- Carries the fixed end of one linear actuator that raises a section of a care bed. One beam serves the back, one the legs.
- Datum: the bed's centreline and the top of the two lower side rails. The rails are 40 mm high, with inner faces at ±450 mm; the beam spans between them and is welded to both.
- The actuator's pin sits in a tab welded to the beam, 250 mm to one side of the centreline and 37 mm above the datum.
- Thrust: 6,000 N at stall, up to 33° from horizontal, acting along the bed and downward.
- An equipment tray lies on top, level with the rails; at one of the two beams it is held by 4.2 mm tapping screws at ±432 mm.
- Quantity: 40 a year.

The thrust is more horizontal than vertical: 5,030 N along the bed and 3,270 N down. So the tube lies flat, 60 mm along the bed and 40 mm high, which also matches the side rails.

With the load 200 mm from one end of a 900 mm span, the moments are 782 and 509 N m if the ends are taken as hinged. At 2 mm wall that gives 121 + 100 = about 220 MPa. S235 would have almost nothing left, so the beam is S355. The pin stands 57 mm above the tube's centre and adds a twist of 287 N m; a closed section takes it at about 25 MPa shear.

The piece is box tube sawn to 900 mm. Two 3.3 mm pilots go through the top wall only, at ±432 mm. It is symmetrical, so one drawing covers both beams, whichever side the tab is on.

CAD program (CadQuery, mm):

```python
"""Drive beam: x across the bed, y along it, z up. The origin is the tube's centre, 20 mm below the top of the side rails."""

import cadquery as cq

TUBE = 40
TUBE_WALL = 2
LEG_X = 470
INNER_X = LEG_X - TUBE / 2
BEAM_W = 60
PAN_BOLT_X = 432
PILOT = 3.3  # for 4.2 tapping screws in steel


def tube_bar(w, h, r):
    return cq.Workplane("XY").box(2 * INNER_X, w, h).edges("|X").fillet(r)


def make_drive_beam():
    bore = tube_bar(BEAM_W - 2 * TUBE_WALL, TUBE - 2 * TUBE_WALL, TUBE_WALL)
    return (
        tube_bar(BEAM_W, TUBE, 2 * TUBE_WALL)
        .cut(bore)
        .faces(">Z")
        .workplane(origin=(0, 0, 0))
        .pushPoints([(-PAN_BOLT_X, 0), (PAN_BOLT_X, 0)])
        .hole(PILOT, 2 * TUBE_WALL)
    )


result = make_drive_beam()
```
